You're designing the top of a turtle's head that a dentist's shoe pushes sideways and presses down. It sits on a steel arm, 16 mm wide and 6 mm thick, that enters from the rear and ends 24 mm inside. Datum: the arm's underside, which is also the seam with a lower half. That half is 37 mm long and 40 wide at the rear, 38 at the front, with a rounded nose.

Two 2.2 mm tapping screws come up through the arm, 17 mm behind its end and 4.5 mm either side of the middle. Their tips reach 14 mm above the seam. A foot may lean on the top with 200 N. Shoes are wet at times and mustn't slip off, and children will look at it closely. 500 a year, and the tool must stay small and simple.

The shape is domed, visible and small, so a simple mould pays even at 500 a year. ABS takes knocks and needs no paint. Everything opens along one direction: the sides have 4° of draft and there are no slides.

The 200 N mustn't rest on the dome's 2 mm wall alone. Two cross ribs reach down to the top of the arm. Each is 0.7 mm thick at the arm and bears over 16 mm, so the pressure is about 9 MPa, which ABS bears easily. Draft thickens them to 0.88 and 0.83 mm at the root, and a tread groove leaves only 1.4 mm of wall over most of the front one. Its root is 60% of the wall there, which is the usual limit; ribs of 1.2 mm would make it 95%, and it would show as a sink line. Two bosses, 4.4 mm across with 1.8 mm holes, give the screws 8 mm of grip. Draft thickens their walls to 1.5 mm at the root, 75% of the dome's wall. On a plain wall they would show as two sink spots, as a ball 2.4 mm across would fit into the plastic that gathers there. So each boss stands in a recess in the inside of the wall, 6.2 mm across and 0.6 mm deep, and its hole runs up as far. The ball is then 1.9 mm, less than the wall's 2 mm, and the recess still opens along the same direction. A groove over a recess would leave only 0.8 mm of wall, so the rear groove crosses between the bosses and the rear rib, and about 1.2 mm is left between a recess and the nearest groove.

The rear wall has a notch 16.6 mm wide at the seam that clears the arm by 0.3 mm each side there, and by 0.2 mm at the arm's top, as its sides have 1° of draft. Shallow grooves, 3 mm wide and 0.6 deep, curve across the top for grip. A bead 0.5 mm proud runs round the seam and hides a small mismatch with the lower half.

The model, in CadQuery:

```python
"""Head cap. z = 0 is the arm's underside; x runs forward from the pivot that the arm swings about, 162 mm behind the head's rear."""

import cadquery as cq

ARM_W = 16
ARM_T = 6
HEAD_REAR, HEAD_CORNER, HEAD_NOSE, HEAD_REAR_W, HEAD_FRONT_W = 162, 195, 200, 41, 39
HEAD_DOME_R = 40
HEAD_DOME_AT = (167, 0, -20.5)
HEAD_WALL = 2
HEAD_DRAFT = 5
HEAD_GROOVES = [(202, 0, 18.5), (208, 0, 13), *[(170, s * 25.5, 15.5) for s in (-1, 1)]]  # centre and radius of each tread groove
GROOVE_W, GROOVE_DEPTH, HEAD_RIM_R = 3, 0.6, 165.5  # the side grooves end at a rim along the rear
HEAD_CROSS_R = 175  # a fifth groove runs across between the bosses and the rear rib, clear of both
BEAD_W, BEAD_H = 0.5, 0.8  # the bead round the seam
HEAD_SCREWS, HEAD_SCREW_D, HEAD_RIBS, HEAD_RIB_T, HEAD_ROOT_R = [(169, s * 4.5) for s in (-1, 1)], 2.2, (177, 184), 0.7, 0.6
HEAD_SINK_R, HEAD_SINK = 3.2, 0.6  # the recess in the wall round each boss: its radius, which draft takes to 3.1 in the wall, and its depth


def head_plan(inset=0):
    """The head's outline at its seam."""
    rear, front = HEAD_REAR_W / 2, HEAD_FRONT_W / 2
    sketch = (
        cq.Sketch()
        .segment((HEAD_CORNER, front), (HEAD_REAR, rear))
        .segment((HEAD_REAR, rear), (HEAD_REAR, -rear))
        .segment((HEAD_REAR, -rear), (HEAD_CORNER, -front))
        .arc((HEAD_CORNER, -front), (HEAD_NOSE, 0), (HEAD_CORNER, front))
        .assemble()
        .vertices("<X")
        .fillet(5.5)
        .reset()
        .vertices(">X")
        .fillet(3)
        .reset()
    )
    plan = cq.Workplane(obj=sketch.wires().val()).toPending()
    return plan.offset2D(-inset) if inset else plan


def head_ball(radius):
    """A ball about the dome's centre, with its poles along x and its seam below."""
    return cq.Workplane(cq.Plane(HEAD_DOME_AT, (0, 0, -1), (1, 0, 0))).sphere(radius)


def head_dome(inset=0):
    return (
        head_plan(inset)
        .extrude(HEAD_DOME_R / 2, taper=HEAD_DRAFT - 1)
        .intersect(head_ball(HEAD_DOME_R - inset))
    )


def head_cap_outside():
    grooves = cq.Workplane()
    for x, y, r in [*HEAD_GROOVES, (0, 0, HEAD_CROSS_R)]:
        grooves = grooves.union(
            cq.Workplane(origin=(x, y, 0))
            .circle(r + GROOVE_W / 2)
            .circle(r - GROOVE_W / 2)
            .extrude(HEAD_DOME_R)
        )
    grooves = grooves.cut(cq.Workplane().circle(HEAD_RIM_R).extrude(HEAD_DOME_R))
    grooves = grooves.cut(head_ball(HEAD_DOME_R - GROOVE_DEPTH))
    bead = head_plan(-BEAD_W).extrude(BEAD_H).faces(">Z").edges().fillet(0.8 * BEAD_W)
    return head_dome().cut(grooves).union(bead)


def head_cap_room():
    """The hollow of the cap, round its bosses and the ribs that bear on the arm, with the notch for the arm."""
    ribs = (
        cq.Workplane(origin=(0, 0, ARM_T))
        .pushPoints([(r, 0) for r in HEAD_RIBS])
        .slot2D(ARM_W + 8, HEAD_RIB_T, 90)
        .extrude(12, taper=-0.5)
    )
    room = head_dome(HEAD_WALL).cut(ribs)
    room = room.faces("%SPHERE").edges().fillet(HEAD_ROOT_R)

    # the recesses, the bosses that stand in them, and the screws' holes, all up to the recesses' floor
    def at_screws(r, taper):
        return cq.Workplane(origin=(0, 0, ARM_T)).pushPoints(HEAD_SCREWS).circle(r).extrude(14, taper=taper)

    room = (
        room.union(at_screws(HEAD_SINK_R, 0.5))
        .cut(at_screws(HEAD_SCREW_D, -0.5))
        .union(at_screws(0.41 * HEAD_SCREW_D, 0.5))
        .intersect(head_ball(HEAD_DOME_R - HEAD_WALL + HEAD_SINK))
    )
    # by area, the holes' ends come first and the recesses' floors next
    room = room.faces("%SPHERE").sort(lambda f: f.Area())[2:4].edges().fillet(HEAD_ROOT_R / 2)
    notch = (
        cq.Workplane(origin=(HEAD_REAR + 1, 0, 0))
        .rect(8, ARM_W + 0.6)
        .extrude(ARM_T + 0.15, taper=1)
    )
    return room.union(notch)


result = head_cap_outside().cut(head_cap_room())
```
